- Catches a module's handle, so that a robot arm can draw the module from its rack.
- It hangs under a tool frame. Datum: the frame's underside, z = 0; x along the handle, y rearward, from the frame's middle.
- Frame's underside: 236 long, y = −18 to 18, with a 3 mm chamfer on its front edge. Three M5 threads, 12 deep, at x = −95, 0 and 95, y = 10.
- The frame's own four screws, at x = ±31, y = ±9, are tightened from below with a 4 mm key, past this part.
- Handles: up to 12 mm thick, entering from the front.
- Pull: 50 N rearward. It may meet the handle a little out of line.
- Indoors; about 60 a year, changed when worn.

The hook has to reach under a handle, hold it and stay stiff over its length. An L-shaped bar does that, milled from 6061 and anodised against wear.

An upright, 16 mm deep, stands against the frame, and a 5 mm lip runs forward from its foot, 20 mm below the frame. Two 5 x 10 mm steel pins pressed into the lip stand 5 mm proud and catch behind the handle. That leaves 15 mm to enter over the pins and 13.5 mm between pins and upright, enough for a 12 mm handle. The pins are at x = ±76, so the pull stays square. Each then takes about 25 N, which bends it at some 10 MPa. If the handle lies out of line, one pin takes all 50 N, at some 20 MPa, which is still little for steel.

Three M5 screws go up through the upright, their heads sunk 5.5 mm. Four 7 mm holes let the key reach the frame's screws, so the hook can stay on when the frame comes off. The bar is 244 mm long.

The model, in build123d:

```python
"""Hook. Here the frame's underside lies at z = -152, not at 0; x and y are the brief's."""

from functools import cache
from typing import NamedTuple
from build123d import *

PITCH = {2: 0.4, 3: 0.5, 4: 0.7, 5: 0.8, 6: 1, 8: 1.25, 10: 1.5, 12: 1}  # coarse threads, but M12 is fine
TAP_DRILL = {2: 1.6, 3: 2.5, 4: 3.3, 5: 4.2, 6: 5, 8: 6.8, 10: 8.5, 12: 11}
CLEAR = {2: 2.4, 3: 3.4, 4: 4.5, 5: 5.5, 6: 6.6, 8: 9, 10: 11}
COUNTERBORE = {3: 6, 4: 8, 5: 9.5, 6: 11}
PRESS = 0.03
FRAME_SCREWS = [(x, y) for x in (-31, 31) for y in (-9, 9)]
FRAME_DEPTH = 36
FRAME_BOTTOM = -152
HOOK_HALF, HOOK_GAP, HOOK_LIP, HOOK_REACH, HOOK_SCREWS, HOOK_PINS = 122, 20, 5, 26, [(x, 10) for x in (-95, 0, 95)], [(-76, -14), (76, -14)]
HOOK_RISER = 2
HOOK_PIN = (5, 10)
KEY_HOLE = 7


def top(z):
    return Plane.XY.offset(z)


def under(z):
    return Plane((0, 0, z), (1, 0, 0), (0, 0, -1))


def outline(points, plane=Plane.XY):
    """A closed sketch through (u, v) or (u, v, corner radius)."""
    with BuildSketch() as sketch:
        Polygon(*[p[:2] for p in points], align=None)
        for p in points:
            if len(p) > 2:
                fillet(sketch.vertices().sort_by_distance((*p[:2], 0))[0], p[2])
    face = sketch.face()
    return plane * (face if face.normal_at().Z > 0 else -face)


def window(u0, u1, v0, v1, r=0):
    return [(u, v, r) if r else (u, v) for u, v in ((u0, v0), (u1, v0), (u1, v1), (u0, v1))]


def block(x0, x1, y0, y1, z0, z1, r=0, mode=Mode.ADD):
    extrude(outline(window(x0, x1, y0, y1, r), top(z0)), z1 - z0, mode=mode)


class Holes(NamedTuple):
    """Like holes that enter a face. d: the drill, reamer or thread; depth: of the full diameter or thread."""
    face: Plane
    points: list
    d: float
    depth: float
    kind: str = "drill"  # or "tap", "ream"
    blind: bool = False
    counterbore: tuple = ()
    countersink: float = 0

    drill_d = property(lambda h: {"drill": h.d, "ream": round(h.d - 0.2, 1), "tap": TAP_DRILL.get(h.d)}[h.kind])
    drill_depth = property(lambda h: h.depth + h.blind * {"drill": 0, "ream": 1, "tap": 2.5 * PITCH.get(h.d, 0)}[h.kind])


def cleared(face, points, m, depth, sunk=False):
    return Holes(face, points, CLEAR[m], depth, counterbore=(COUNTERBORE[m], m + 0.5) if sunk else ())


def bore(*groups):
    for h in groups:
        r, core = h.d / 2, h.drill_d / 2
        mouth = [(r, 0)]
        if h.counterbore:
            mouth = [(h.counterbore[0] / 2, 0), (h.counterbore[0] / 2, -h.counterbore[1]), (r, -h.counterbore[1])]
        if h.countersink:
            mouth = [(h.countersink / 2, 0), (r, r - h.countersink / 2)]
        end = [(core, -h.depth), (core, -h.drill_depth)] if h.blind and h.kind != "drill" else []
        section = outline([(0, 0), *mouth, (r, -h.depth), *end, (0, -h.drill_depth - 0.6 * core * h.blind)], Plane.XZ)
        tool = Solid.revolve(section, 360, Axis.Z)
        with Locations(*[Location(h.face) * Pos(*p) for p in h.points]):
            add(tool, mode=Mode.SUBTRACT)


HOOK_Z = FRAME_BOTTOM - HOOK_GAP - HOOK_LIP


def hook_holes():
    face, height = under(HOOK_Z), HOOK_GAP + HOOK_LIP
    return [cleared(face, [(x, -y) for x, y in HOOK_SCREWS], 5, height, sunk=True), Holes(face, [(x, -y) for x, y in HOOK_PINS], HOOK_PIN[0] - PRESS, HOOK_LIP, "ream"),
            Holes(face, FRAME_SCREWS, KEY_HOLE, height)]


@cache
def make_hook():
    """The lip and its two pins catch behind a module's handle to draw it out. A key reaches the frame's screws through it."""
    with BuildPart() as hook:
        block(-HOOK_HALF, HOOK_HALF, -HOOK_REACH, FRAME_DEPTH / 2, HOOK_Z, HOOK_Z + HOOK_LIP)
        block(-HOOK_HALF, HOOK_HALF, HOOK_RISER, FRAME_DEPTH / 2, HOOK_Z, FRAME_BOTTOM)
        bore(*hook_holes())
    return hook.part


result = make_hook()
```
